Please design the adjusting screw of a divider, 4,000 a year. Zero is the outer side of the anchor post, where the screw enters.

The anchor post is 6.2 mm across with a 2.9 mm hole; the screw must be fixed there and not turn. A second post, 6.2 mm across with a 3.1 mm hole, slides along it. That post's centre is 12.05 mm from zero when shut and 38.2 mm at full opening. The nut's far end is always 14.1 mm beyond that centre. A stop is crimped on after the nut; it has a blind hole 2.1 mm wide and 2.6 mm deep.

Tension reaches 60 N. The setting must hold without a lock. Up to an opening of 100 mm, the points move up to 4.85 times as far as the nut, and may move at most 3.5 mm a turn. Thread tooling is Unified inch.

The limit of 3.5 mm a turn allows a pitch of 3.5 / 4.85 = 0.72 mm. No. 4-40 has 0.635 mm, passes the 3.1 mm hole, and locks itself with a lead angle of 4.7°. A 48-per-inch thread would be finer, but needs a fifth more turns.

The nut's far end reaches 52.3 mm, so 55 mm from head to stop leaves 2.7 mm. So slender a part is poor work for a lathe. I head it from 23MnB4 wire and roll the thread.

A 3 mm shank with a straight knurl is pressed into the 2.9 mm hole, up to a 3.5 mm head that takes the tension. The shank is 8.6 mm long and ends 0.35 mm short of the sliding post when shut.

Beyond the thread is a 2 mm spigot, thinner than the nut's bore, so the nut can pass on. A 1.6 mm groove at its root takes the crimp.

CAD program (CadQuery, mm):

```python
"""Screw. The head bears at z = 0."""

import cadquery as cq

CHAMFER = 0.3
KNURL_H = 0.2
THREAD_D = 2.845
SCREW_L, HEAD_D, HEAD_H = 55, 3.5, 0.6  # from under the head up to the stop
SHANK_D, SHANK_L, SHANK_TEETH = 3, 8.6, 16
SPIGOT_D, SPIGOT_L = 2, 2.2  # under the thread's core so that the nut passes
GROOVE_D, GROOVE_L = 1.6, 0.8  # at the spigot's root


def straight_knurl(d, length, teeth):
    """The grooves of a straight knurl of diameter d, from z = 0 up."""
    return (
        cq.Workplane("XY")
        .polarArray(d / 2, 0, 360, teeth)
        .polygon(4, KNURL_H)
        .extrude(length)
    )


screw = (
    cq.Workplane("XY")
    .circle(HEAD_D / 2)
    .extrude(-HEAD_H)
    .faces("<Z")
    .edges()
    .fillet(CHAMFER)
    .faces(">Z")
    .workplane()
    .circle(SHANK_D / 2)
    .extrude(SHANK_L)
    .faces(">Z")
    .workplane()
    .circle(THREAD_D / 2)
    .extrude(SCREW_L - SHANK_L)
    .faces(">Z")
    .workplane()
    .circle(GROOVE_D / 2)
    .extrude(GROOVE_L)
    .faces(">Z")
    .workplane()
    .circle(SPIGOT_D / 2)
    .extrude(SPIGOT_L - GROOVE_L)
    .faces(">Z")
    .edges()
    .chamfer(CHAMFER)
)
knurl = straight_knurl(SHANK_D, SHANK_L - 2 * CHAMFER, SHANK_TEETH)
screw = screw.cut(knurl.translate((0, 0, CHAMFER)))

result = screw
```
